- Carries 30 A from a plug-in jaw to the fixed contact of one switch pole. Allow 3.5 A/mm².
- In mm: x from the pole's centre, y from the middle of the sheet-steel box, z from the outside of its back wall.
- It lies on a moulded floor at z 7.5. The jaw hangs below at x -14, y 22, on a 4 mm rivet; its strip is 12 wide.
- The jaw's spring, also 12 wide, sits on top of the strap on the same rivet. It is flat for 14 along y, then bends down past both edges of the strap to the jaw's legs.
- The floor has a pilot hole for one 4.2 mm screw at x 0, y 22.
- The switch contact sits on a face at y 36, centred at z 30, on two 2.5 mm rivets one above the other, 6.4 apart.
- That face bears on a moulded cross wall with a 16 mm slot for the contact. It rises to z 46. A second closes in behind, at y 34, from above down to z 38.
- The blade pushes and drags on the contact at each operation.
- This phase's tab position is its own, so only 4,000 a year are alike.

Only 4,000 a year share this shape, so it is laser cut and bent rather than given a die. The material is 2 mm ETP copper, tinned.

- **Section:** the conducting arms are 14 mm wide. Beside the 4.8 mm screw hole, 30 / (9.2 x 2) = 1.6 A/mm², under half the limit.
- **Foot:** an L. One arm reaches sideways to the jaw, so the screw stands 14 mm beside the jaw's rivet and can be driven from above. The other leads to the riser.
- **Riser:** one square bend, with an inside radius of one thickness, brings the face to y 36.
- **Head:** above z 19 it widens to 28 mm. It overlaps the 16 mm slot by about 6 mm a side, so the two cross walls trap it. They take the blade's push, and keep the strap from turning on its single screw.

The head ends at z 46, level with the cross wall. Two 2.6 mm holes take the contact's rivets.

The model, in CadQuery:

```python
"""Line strap A."""

import cadquery as cq

MEDIUM = 2
RIVET_HOLE = 4.2
SMALL_HOLE = 2.6
RIVET_PAIR = (-3.2, 3.2)
TAPPING_HOLE = 4.8
TAB_Y = (22, -22, 0)
JAW_SHIFT = -14
FLOOR_Z = 7.5
STRAP = 14
LINE_R = 42
CONTACT_REACH = 20
CHUTE_Z = (14, 46)
AXIS = (56, 72)
RISER_Y = AXIS[0] - CONTACT_REACH
LINE_Z = AXIS[1] - LINE_R

tab = TAB_Y[0]

half, bend, ear, neck, top = STRAP / 2, RISER_Y - 2 * MEDIUM, JAW_SHIFT - 6.5, LINE_Z - 11, CHUTE_Z[1]

# foot, square bend of inside radius MEDIUM, and riser
strap = (
    cq.Workplane("YZ")
    .moveTo(tab - half, FLOOR_Z)
    .lineTo(bend, FLOOR_Z)
    .tangentArcPoint((2 * MEDIUM, 2 * MEDIUM))
    .lineTo(RISER_Y, neck)
    .lineTo(RISER_Y - MEDIUM, neck)
    .lineTo(RISER_Y - MEDIUM, FLOOR_Z + 2 * MEDIUM)
    .tangentArcPoint((-MEDIUM, -MEDIUM))
    .lineTo(tab - half, FLOOR_Z + MEDIUM)
    .close()
    .extrude(half, both=True)
)

foot = cq.Workplane("XY", origin=(ear, tab - half, FLOOR_Z)).box(-ear, STRAP, MEDIUM, centered=False)
head = (
    cq.Workplane("XZ", origin=(0, RISER_Y, (neck + top) / 2))
    .rect(2 * STRAP, top - neck)
    .extrude(MEDIUM)
    .edges("|Y")
    .fillet(2)
)
strap = strap.union(foot).union(head)

rivets = (
    cq.Workplane("XZ", origin=(0, RISER_Y, 0))
    .pushPoints([(0, LINE_Z + v) for v in RIVET_PAIR])
    .circle(SMALL_HOLE / 2)
    .extrude(MEDIUM)
)
jaw_hole = cq.Workplane("XY").center(JAW_SHIFT, tab).circle(RIVET_HOLE / 2).extrude(LINE_Z)
tapping_hole = cq.Workplane("XY").center(0, tab).circle(TAPPING_HOLE / 2).extrude(LINE_Z)

result = strap.cut(rivets).cut(jaw_hole).cut(tapping_hole)
```
